- One sits at each side of a mower's caster roller, between its ball bearing and the fork.
- Datum: the bearing's outer side face.
- Bearing: 8 × 22 × 7 mm. Only its inner ring, about 12 mm across, may be touched. On the ring's far side stands a spacer, 12 mm outside and 9 mm inside.
- The fork's leg is 3.0 mm outside the datum, and can spring inward by 0.1 mm.
- An M6 bolt runs through everything and clamps the fork on the bearings' inner rings. It must be centred in the 8 mm bore.
- Load: up to 64 N across the bolt at each bearing.
- Wet grass, grit.
- 16,000 a year.

Two jobs meet here: centring a 6 mm bolt in an 8 mm bearing, and passing the bolt's clamp force to the inner ring alone. One shouldered sleeve does both, and its shank keeps it from slipping sideways while the fork is fitted.

It is turned from 6061-T6 bar in one chucking, so shank and shoulder are square to each other. The bore is 6.2 mm for the bolt. The shank measures 7.97 mm and slips into the bearing. It is 6 mm long and so stays within the 7 mm bearing; the clamp force goes through the shoulder into the ring. On 8 × 6 mm the 64 N make only 1.3 MPa.

The shoulder is 12 mm across, which covers the inner ring and stays off the seal. It is 2.9 mm thick: the roller goes between the fork's legs with 0.1 mm to spare at each side, and the bolt then draws them in. A 0.3 mm chamfer leads the shank in.

The model, in OpenSCAD:

```openscad
// Outer sleeve. Its shank points to -z.

$fn = 96;

CASTER_WIDTH = 54;
CASTER_BEARING = [8, 22, 7];  // 608-2RS
FORK_INSIDE = 60;
SLEEVE = [9, 12];
// the outer sleeves plug into the bearings
SLEEVE_BORE = 6.2;
SLEEVE_SHANK = [CASTER_BEARING[0] - 0.03, 6];
SLEEVE_CHAMFER = 0.3;

SLEEVE_LENGTHS = [CASTER_WIDTH - 2 * CASTER_BEARING[2], (FORK_INSIDE - CASTER_WIDTH) / 2 - 0.1];  // the bolt draws the fork's legs in by 0.1

bore = SLEEVE_BORE / 2;
flange = SLEEVE[1] / 2;
shank = SLEEVE_SHANK[0] / 2;
c = SLEEVE_CHAMFER;

module sleeve() {
    rotate_extrude()
        polygon([
            [bore, -SLEEVE_SHANK[1]],
            [shank - c, -SLEEVE_SHANK[1]],
            [shank, c - SLEEVE_SHANK[1]],
            [shank, 0],
            [flange, 0],
            [flange, SLEEVE_LENGTHS[1]],
            [bore, SLEEVE_LENGTHS[1]]
        ]);
}

sleeve();
```
